Operators start, stop and release a mobile robot from a group of buttons low on its end cover. Design the panel that holds them.

From the centre of the cover's window, x to the right and y up:
- Window: a slot with round ends, 167 × 65 mm, in 1.5 mm sheet; M3 threads at x = ±88.5.
- Emergency stop at (−51, 1): 22 mm neck, 29 mm collar, 30 mm head standing 22 mm above its seat. It must be easy to strike, yet stand no more than 12 mm proud of the cover.
- Start button at (54, 0): 22 mm neck, 4 mm high.
- Four buttons at x = −9 and 21, y = ±14: 16 mm necks, 4 mm high. None of these five may be pressed by brushing past.
- All are held by nuts behind; necks are threaded for 12 mm.
- The next fitting begins at x = 99; 80 mm is free behind.
- A palm strikes the stop with 150 N.
- 120 a year, in coolant mist.

The buttons need two depths: the small ones sunk, the stop within reach. That makes a stepped tray, which I print in PA12 and paint black, but for the stop's well; 120 a year is too few for a mould of this shape.

The tray's floor lies 6 mm behind the cover's face, so buttons 4 mm high stay 2 mm below it. The stop has its own well, 12 mm deep and 48 mm across. Its head stands 10 mm proud, with 9 mm all round for fingers. Black all over, the panel would lack the yellow ground that ISO 13850 asks for behind a red emergency stop. So I paint the whole well yellow, floor and wall, and plug it while the rest is sprayed black. A yellow ring 9 mm wide then shows round the head.

Floors are 3 mm thick, which leaves 9 mm of each neck for its nut. The 150 N blow bends the well's floor by about 10 MPa. Holes are 22.5 and 16.5 mm, for 0.5 mm of play.

A rim of 190 × 80 mm, 2.5 mm thick and chamfered, covers the window's edge and takes the two M3 screws. The tray's sides flare outward by 1.5 mm.

The model, in build123d:

```python
"""Button panel. z = 0 is the cover's face."""

from build123d import *

OVAL = (190, 80)
OVAL_WELL = (160, 58, 6)
OVAL_SCREWS = 177
OVAL_STOP, OVAL_BUTTONS, OVAL_START = (-51, 1), [(x, z) for x in (-9, 21) for z in (-14, 14)], (54, 0)
DOWN = (Align.CENTER, Align.CENTER, Align.MAX)


def hole(diameter, depth):
    Cylinder(diameter / 2, depth, align=DOWN, mode=Mode.SUBTRACT)


STOP_WELL = 12  # painted yellow, floor and wall; all else is black

length, width, depth = OVAL_WELL
with BuildPart() as panel:
    with BuildSketch():
        SlotOverall(*OVAL)
    extrude(amount=2.5)
    chamfer(panel.edges().group_by(Axis.Z)[-1], 1)
    with BuildSketch():
        SlotOverall(length + 6, width + 6)
    extrude(amount=-depth - 3)
    with Locations(OVAL_STOP):
        Cylinder(27, STOP_WELL + 3, align=DOWN)
    for z, grown in ((2.5, 3), (-depth, 0)):
        with BuildSketch(Plane.XY.offset(z)):
            SlotOverall(length + grown, width + grown)
    loft(mode=Mode.SUBTRACT)
    with Locations(OVAL_STOP):
        hole(48, STOP_WELL)
    with Locations(OVAL_STOP, OVAL_START):
        hole(22.5, STOP_WELL + 3)
    with Locations(OVAL_BUTTONS):
        hole(16.5, depth + 3)
    with Locations([(way * OVAL_SCREWS / 2, 0, 2.5) for way in (1, -1)]):
        hole(3.6, 2.5)

result = panel.part
```
